Design the folding blade for our anticlockwise propellers, two blades each. 4,000 a year.

The blade swings on a steel sleeve, 10 mm in diameter and 16 high, standing 41 mm from the rotor's axis. Two washers of 0.5 mm and a spring needing 1.0 mm share that height with the root. A post of the hub stands 16 mm from the pivot, and the blade must swing about 100° each way past it. Neighbouring rotors are 1,220 mm apart, centre to centre, so keep the tips well clear of each other.

At 3,700 rpm a pair has to lift 334 N for no more than 14 N·m. The blades see pesticide, sun, damp and 40 °C, and must balance as pairs.

Twist, camber and 4,000 a year point to injection moulding. I use PA6 with 30% glass for its strength and toughness.

The tip lies 470 mm from the pivot, a 1,022 mm disc, leaving about 200 mm between rotors. The chord is widest near the root, 75 mm, or 71 seen from above. By estimate a pair lifts 329 N at 14 N·m, slightly short; to be tested.

Spinning governs the root. A 155 g blade pulls about 5.1 kN, or 25 MPa in the neck. The root is 28 mm round and 14 high, all the height left, so its eye averages 36 MPa; pull tests must prove the local peak. Grooves core it from both sides, with twelve ribs tying eye to rim. The eye is drilled to 10.1 so it bears over its full height.

The neck rises about 2 mm in 55, close to the angle of lift to pull, so it is hardly bent. Farther out the thickness moves toward the leading edge, against flutter. Blades are weighed and paired.

The model, in CadQuery:

```python
"""Blade CCW. The origin is on the pivot's axis, 41 mm from the rotor's, at half the root's height; x runs to the tip, z up."""

import math
import cadquery as cq

BLADE_ROOT_D = 28
BLADE_ROOT_H = 14
BLADE_ROWS = [(4, 13, -13, 0, 0, 6.3), (18, 17, -19, 1.3, -0.7, 6.3), (32, 19, -27, 5.2, -4.8, 6.5), (55, 23, -37, 10, -10, 6.5), (90, 27, -44, 12, -13, 6.5), (140, 27, -42, 10, -11, 6.5), (220, 24, -35, 6, -8.4, 6.5), (310, 20, -29, 3.1, -6.1, 6.2), (390, 16, -23, 1.6, -4.6, 4.4), (445, 12, -19, 0.6, -3.6, 3), (470, 2, -17, -1.2, -3.7, 2.3)]
BLADE_INBOARD = [(0, 0), (0.04, 0.66), (0.13, 0.95), (0.3, 1), (0.52, 0.96), (0.76, 0.62), (1, 0)]
BLADE_OUTBOARD = [(0, 0), (0.03, 0.64), (0.1, 0.95), (0.21, 1), (0.38, 0.66), (0.64, 0.17), (1, 0)]
BLADE_BLEND = (220, 340)  # where the one section runs into the other
BLADE_NOSE, BLADE_TAIL, BLADE_NECK_EDGE, BLADE_NECK, BLADE_GATE = 1.8, 1, 5.8, 50, 14.2  # the neck swells to a full section where it meets the root
BLADE_FILLET, BLADE_GROOVE, BLADE_WEB = 1.5, (9.5, 11.7), 3.6  # between neck and root; the groove that cores the root from both sides
BLADE_RIBS, BLADE_RIB_T = 12, 1.8  # across the groove: they tie the eye to the rim
BLADE_BORE = 10.1  # the eye is drilled straight, so that it bears over its whole height


def tan(degrees):
    return math.tan(math.radians(degrees))


def lathed(profile):
    """A body of revolution about z from corners (r, z)."""
    return cq.Workplane("XZ").polyline(profile).close().revolve(360, (0, 0, 0), (0, 1, 0))


def blade_rows():
    """Two rows to each step of the table, on curves through it."""
    knots = list(range(len(BLADE_ROWS)))
    curves = [cq.Edge.makeSpline([cq.Vector(row[0], row[i], row[j]) for row in BLADE_ROWS], parameters=knots) for i, j in ((1, 3), (2, 4), (5, 5))]
    rows = []
    for k in range(2 * len(knots) - 1):
        lead, trail, thick = (c.positionAt(k / 2, mode="parameter") for c in curves)
        rows.append((lead.x, lead.y, trail.y, lead.z, trail.z, thick.y))
    return rows


def blade_line(row, side):
    """Points from the leading to the trailing edge: side 1 the back, -1 the face, 0 the camber line."""
    x, lead, trail, high, low, thick = row
    camber = 0.035 * (lead - trail) * min((x - BLADE_ROWS[0][0]) / 50, 1)
    neck = max(1 - (x - BLADE_ROWS[0][0]) / BLADE_NECK, 0) ** 2
    out = min(max((x - BLADE_BLEND[0]) / (BLADE_BLEND[1] - BLADE_BLEND[0]), 0), 1)
    shape = [[a + (b - a) * out for a, b in zip(p, q)] for p, q in zip(BLADE_INBOARD, BLADE_OUTBOARD)]
    edges = [(BLADE_NOSE + (BLADE_TAIL - BLADE_NOSE) * u) * (1 - neck) + BLADE_NECK_EDGE * neck for u, _ in shape]
    return [cq.Vector(x, lead + (trail - lead) * u, high + (low - high) * u + 4 * camber * u * (1 - u) + side * (edge + (thick - edge) * t) / 2) for (u, t), edge in zip(shape, edges)]


def blade_section(row):
    back, face = blade_line(row, 1), blade_line(row, -1)[::-1]
    knots = list(range(len(back)))
    return cq.Wire.assembleEdges([
        cq.Edge.makeSpline(back, parameters=knots),
        cq.Edge.makeLine(back[-1], face[0]),
        cq.Edge.makeSpline(face, parameters=knots),
        cq.Edge.makeLine(face[-1], back[0]),
    ])


half, (inner, outer) = BLADE_ROOT_H / 2, BLADE_GROOVE

root = lathed([(0, -half), (BLADE_ROOT_D / 2 - 0.2, -half), (BLADE_ROOT_D / 2, 0), (BLADE_ROOT_D / 2 - 0.2, half), (0, half)])
blade = (
    cq.Workplane(obj=cq.Solid.makeLoft([blade_section(row) for row in blade_rows()]))
    .union(root)
    .faces("%CONE").edges("%BSPLINE").fillet(BLADE_FILLET)
)

# the land of a gate that is large enough to pack the blade
gate = cq.Solid.makeLoft(
    [
        cq.Workplane(origin=(-(BLADE_GATE + 12) / 2, 0, z))
        .rect(BLADE_GATE - 12 - 1, 7.2 - 1)
        .offset2D(0.5 - abs(z) * tan(0.6))
        .val()
        for z in (-3.6, 0, 3.6)
    ],
    True,
)
blade = blade.union(cq.Workplane(obj=gate))

groove = lathed([(inner, half), (outer, half), (outer - 0.2, BLADE_WEB / 2), (inner + 0.2, BLADE_WEB / 2)])
blade = blade.cut(groove).cut(groove.mirror("XY"))

# the ribs are widest in the middle
wide, narrow = BLADE_RIB_T / 2, BLADE_RIB_T / 2 - half * tan(1)
rib = (
    cq.Workplane("YZ", origin=(inner - 1, 0, 0))
    .polyline([(-narrow, -half), (narrow, -half), (wide, 0), (narrow, half), (-narrow, half), (-wide, 0)])
    .close()
    .extrude(outer - inner + 2)
)
for k in range(BLADE_RIBS):
    blade = blade.union(rib.rotate((0, 0, 0), (0, 0, 1), (180 + 360 * k) / BLADE_RIBS))

result = blade.cut(cq.Workplane().circle(BLADE_BORE / 2).extrude(half + 1, both=True))
```
